Each fork of a 2000 kg pallet truck has two upright sides under a 6 mm top plate 160 mm wide; that makes 1200 sides a year. Measure from the heel plate's rear face and from the floor, with the fork lowered. The top plate's underside is at 74 mm. A 20 mm pin for the roller arm crosses at 730 mm, 35 mm up. The fork's taper starts at 1050 mm, where a sole plate lies with its underside at 27 mm.

Through the pin, each side takes 21 kN rearwards and 4.3 kN upwards. The pair and the top together see 2.4 kN m of bending at 600 mm. The fork slides into pallets over floors with 10 mm steps, and the pin must run true through both sides.

Bending and pull together decide the section. With a 160 x 6 top, two sides 10 mm thick and 44 mm high give 432,000 mm4. At the lower edge, 2.4 kN m and 42 kN of pull then make about 215 MPa, so I use S355 plate. Laser cutting gives the long profile in one pass. The 20 mm pin hole is reamed after welding, in line with its partner.

Most of the lower edge runs 30 mm above the floor. The pin's hole reaches down to 25 mm and would break through it, so the edge swells to 20 mm round the pin, with large radii into the straight. That leaves 5 mm under the hole. The pin's rearward push stretches that strip, because the pull runs forward to the heel both over and under the hole. A window leaves only 76 mm of the top plate's width there, and the strip then sees about 200 MPa. S355 yields at 355 MPa, so 5 mm is enough. The belly still clears a 10 mm step by 10 mm. Towards the tip the edge falls to 27 mm to meet the sole plate.

CAD program (build123d, mm):

```python
"""Fork side. y runs towards the tip from 455 mm ahead of the heel plate's rear face, z up from the floor."""

import math
from build123d import *

LENGTH = 1585
FORK_L = 1130
FORK_TOP = 80
HEEL_Y = LENGTH - FORK_L
FORK_T, FORK_SIDE_T, FORK_EDGE, FORK_BELLY = 6, 10, 30, 20
TIP_L = 80
TIP_Z = 27
ARM_PIVOT = (1185, 35)
LARGE_PIN = 20
SUB = Mode.SUBTRACT


def sin(angle):
    return math.sin(math.radians(angle))


def tan(angle):
    return math.tan(math.radians(angle))


def lengthwise(x):
    """Sketch plane for (y, z), looking right."""
    return Plane.YZ.offset(x)


def outline(corners):
    """A polygon of (u, v) or (u, v, corner radius)."""
    spots, ends, arcs = [Vector(*c[:2]) for c in corners], [], []
    for k, corner in enumerate(corners):
        here, r = spots[k], corner[2] if len(corner) > 2 else 0
        back, on = (spots[k - 1] - here).normalized(), (spots[(k + 1) % len(spots)] - here).normalized()
        half = back.get_angle(on) / 2
        ends.append((here + back * (r / tan(half)), here + on * (r / tan(half))))
        arcs.append([Edge.make_three_point_arc(ends[k][0], here + (back + on).normalized() * (r / sin(half) - r), ends[k][1])] if r else [])
    edges = [e for k in range(len(spots)) for e in (Edge.make_line(ends[k - 1][1], ends[k][0]), *arcs[k])]
    return Face(Wire(edges))


def slab(plane, face, t, mode=Mode.ADD):
    """Extrudes a face from the plane along its normal."""
    extrude(plane * face, amount=abs(t), dir=plane.z_dir * math.copysign(1, t), mode=mode)


def sunk(plane, points, profile):
    """Cuts a hole of that (radius, depth) profile at each point, against the plane's normal."""
    tool = Solid.revolve(Plane.XZ * outline([(r, -depth) for r, depth in profile]), 360, Axis.Z)
    add([tool.moved(plane.location * Pos(*p[:2])) for p in points], mode=SUB)


def holes(plane, points, d, depth):
    sunk(plane, points, [(0, 0), (d / 2, 0), (d / 2, depth), (0, depth)])


y, top, end = ARM_PIVOT[0], FORK_TOP - FORK_T, LENGTH - TIP_L
with BuildPart() as p:
    face = lengthwise(FORK_SIDE_T / 2)
    slab(face, outline([(HEEL_Y, FORK_EDGE), (y - 120, FORK_EDGE, 300), (y - 20, FORK_BELLY, 60), (y + 20, FORK_BELLY, 60), (y + 75, FORK_EDGE, 100),
                        (y + 200, FORK_EDGE), (end, TIP_Z), (end, top), (HEEL_Y, top)]), -FORK_SIDE_T)
    holes(face, [ARM_PIVOT], LARGE_PIN, FORK_SIDE_T)

result = p.part
```
